We need a carrier for the backup cells in a robot's base. It hangs on the inner face of the connector plate and is drawn out with it. Datum: that inner face, x inward, y from the plate's middle, z up from the foot. The plate has two M3 threads at y = ±12, z = 25.5. Connector inserts fill y = 23 to 43 on both sides, from z = 23 up, and reach 9 mm inward; the contact cartridges behind them reach 19 mm inward, from z = 39.6 up. Everything passes an opening from y = −48 to 48 and z = 14 to 84, with 8 mm corners.

It carries a 46 × 26 mm circuit board (two M3 fixings 38 mm apart), a clip with two AA cells (two M3, 58 mm apart) and a harness clip (one M4 at x = 82, y = 18.5). Allow a 15 N pull from the harness. Dry, indoors; 1,000 a year.

The loads are small and everything on it is screwed down flat, so one bent sheet does: 1.5 mm DC01, laser cut, bent once and zinc plated. The shelf is 90 mm wide, which passes the 96 mm opening, and 90 mm long, which reaches past the harness clip at 82.

Its leg turns up 13 mm against the plate. The connector inserts begin at y = 23, so I cut the leg back to 40 mm wide and it stands between them. The shelf itself runs underneath them at z = 18.

The 15 N pull at 81 mm bends the leg with 1.2 N m. Across its two 3.4 mm holes 33 mm of width is left, so the stress is 6 × 1,215 / (33.2 × 1.5²) = 98 MPa, which this steel takes.

Sheet this thin holds no useful thread. The board, cell clip and harness clip therefore get clinched fasteners, in 4.2 mm holes for M3 and a 5.4 mm hole for M4. The inside bend radius equals the sheet.

CAD program (CadQuery, mm):

```python
"""Battery shelf. Here z = 0 is its underside, 18 above the foot; x and y are as in the brief."""

import cadquery as cq

CLEAR = {3: 3.4, 4: 4.5, 5: 5.5, 6: 6.6, 8: 9}


def pairs(*points):
    """Each point, and its mirror image about the first coordinate's axis."""
    return [(u, side * v) for u, v in points for side in (1, -1)]


def abreast(*points):
    """Each point, and its mirror image about the second coordinate's axis."""
    return [(side * u, v) for u, v in points for side in (1, -1)]


CLIP_BAND = 1.5
WAIST_BUNDLE = 24


def clip_eye(bore):
    """The middle of a P-clip's eye: how far beside its screw, and how high."""
    return bore / 2 + CLIP_BAND + 5, bore / 2 + CLIP_BAND


SHELF_SHEET = 1.5
SHELF_HALF = 45
SHELF_LENGTH = 90
SHELF_LEG = 13
SHELF_LEG_HALF = 20
SHELF_BOLTS = abreast((12, 7.5))  # (y, height) on its leg; the rest lie on the shelf, from the connector plate
BOARD_AT = (45, 30)
BOARD_HOLES, STANDOFF_HOLE, CLINCH_HOLE = abreast((19, 0)), 4.2, 5.4
CELLS_AT = (47, -28)
CELL_CLIP_BOLTS = pairs((0, 29))
BASE_CLIP_AT = (SHELF_LENGTH - 8, clip_eye(WAIST_BUNDLE)[0])


def shelf_points():
    """Where the board's standoffs and the cell clip's screws stand on the shelf."""
    return [(BOARD_AT[0] + x, BOARD_AT[1] + y) for x, y in BOARD_HOLES], [(CELLS_AT[0] + x, CELLS_AT[1]) for _, x in CELL_CLIP_BOLTS]


t, (standoffs, clip) = SHELF_SHEET, shelf_points()

shelf = (
    cq.Workplane("XZ")
    .moveTo(2 * t, 0)
    .lineTo(SHELF_LENGTH, 0)
    .lineTo(SHELF_LENGTH, t)
    .lineTo(2 * t, t)
    .tangentArcPoint((t, 2 * t), relative=False)
    .lineTo(t, SHELF_LEG)
    .lineTo(0, SHELF_LEG)
    .lineTo(0, 2 * t)
    .tangentArcPoint((2 * t, 0), relative=False)
    .close()
    .extrude(SHELF_HALF, both=True)
)

leg_sides = (
    cq.Workplane("XY")
    .pushPoints(pairs((1.5 * t, (SHELF_LEG_HALF + SHELF_HALF) / 2)))
    .rect(3 * t, SHELF_HALF - SHELF_LEG_HALF)
    .extrude(SHELF_LEG)
)
leg_holes = (
    cq.Workplane("YZ", origin=(-1, 0, 0))
    .pushPoints(SHELF_BOLTS)
    .circle(CLEAR[3] / 2)
    .extrude(t + 2)
)
shelf_holes = (
    cq.Workplane("XY", origin=(0, 0, -1))
    .pushPoints(standoffs + clip)
    .circle(STANDOFF_HOLE / 2)
    .extrude(t + 2)
)
base_clip_hole = (
    cq.Workplane("XY", origin=(0, 0, -1))
    .center(*BASE_CLIP_AT)
    .circle(CLINCH_HOLE / 2)
    .extrude(t + 2)
)

result = shelf.cut(leg_sides).cut(leg_holes).cut(shelf_holes).cut(base_clip_hole)
```
